Please design the floor of the electronics bay in a small four-rotor craft. It carries a 28 g video unit that gives off up to 10 W and is cooled only by the rotors' draught.

Datum: the floor the craft stands on, midway between the motors, y to the nose. The plate's upper face is at z 5. The video unit stands on it, centred at (0, 2) and turned by 45°. Its M1.6 threads are at (±18, 2), (0, 20) and (0, -16). M2 screws from below go into posts at (±24.6, 2.2), (0, 27) and (0, -32.7).

Four ducts, centred at (±50.2, ±50.2), have a bore radius of 47.8 mm at this height and must stay open. Screw heads are up to 2 mm high and may not touch the ground. The shop cuts flat sheet but no carbon fibre. Quantity: 6,000 a year.

A flat piece with a light load suits routed sheet. Phenolic laminate is a sheet that this shop can cut, and drilling and routing take one set-up.

At 1.5 mm thick, the plate's underside is 3.5 mm above the ground, so a 2 mm screw head still clears it by 1.5 mm. The outline is a 66 × 74 mm rectangle cut away by four arcs of 47.8 mm radius. Its edges end flush with the duct bores and take nothing from the airflow. What remains is a four-pointed star whose points reach the four posts. Corners are rounded by 2 mm.

Three slots of 20 × 3.5 mm, 6.5 mm apart and turned with the video unit, let air reach its underside. Plain clearance holes take the screws: 2.2 mm for M2 and 1.8 mm for M1.6.

CAD program (OpenSCAD, mm):

```openscad
// Bottom plate. Its underside is z = 0 here, which is z 3.5 from the brief's datum; x and y are the brief's.

$fn = 96;

SIDES = [1, -1];
WHEELBASE = 142;
MOTOR_XY = WHEELBASE / 2 / sqrt(2);
BOTTOM_T = 1.5;
M2_CLEAR = 2.2;
M16_CLEAR = 1.8;
STACK = 25.5;  // standard 25.5 mm square of boards and video units
SIDE_POST = [24.6, 2.2];
BAY_POSTS = [[0, 27], [0, -32.7]];
BOTTOM_TIP_X = 33;  // outline between the ducts
BOTTOM_TIP_Y = 37;
BOTTOM_VENT = [20, 3.5];  // cooling slots under the video unit
BOTTOM_VENT_PITCH = 6.5;
BORE_R = 47.5;
VIDEO_Y = 2;
CORNER_R = 2;
eps = 0.01;

module slot(size) {
    hull()
        for (side = SIDES)
            translate([side * (size[0] - size[1]) / 2, 0])
                circle(d = size[1]);
}

module outline() {
    offset(r = CORNER_R) offset(delta = -CORNER_R)
        difference() {
            square([2 * BOTTOM_TIP_X, 2 * BOTTOM_TIP_Y], center = true);
            for (x = SIDES, y = SIDES)
                translate([x * MOTOR_XY, y * MOTOR_XY])
                    circle(BORE_R + 0.3, $fn = 360);
        }
}

module bottom_plate_shape() {
    difference() {
        outline();
        translate([0, VIDEO_Y])
            rotate(45)
                for (i = [-1:1])
                    translate([0, i * BOTTOM_VENT_PITCH])
                        slot(BOTTOM_VENT);
    }
}

module hole(d) {
    translate([0, 0, -eps])
        cylinder(d = d, h = BOTTOM_T + 2 * eps);
}

difference() {
    linear_extrude(BOTTOM_T)
        bottom_plate_shape();

    for (side = SIDES)
        translate([side * SIDE_POST[0], SIDE_POST[1], 0])
            hole(M2_CLEAR);
    for (p = BAY_POSTS)
        translate([p[0], p[1], 0])
            hole(M2_CLEAR);

    translate([0, VIDEO_Y, 0])
        for (a = [0:90:270])
            rotate(a)
                translate([STACK / sqrt(2), 0, 0])
                    hole(M16_CLEAR);
}
```
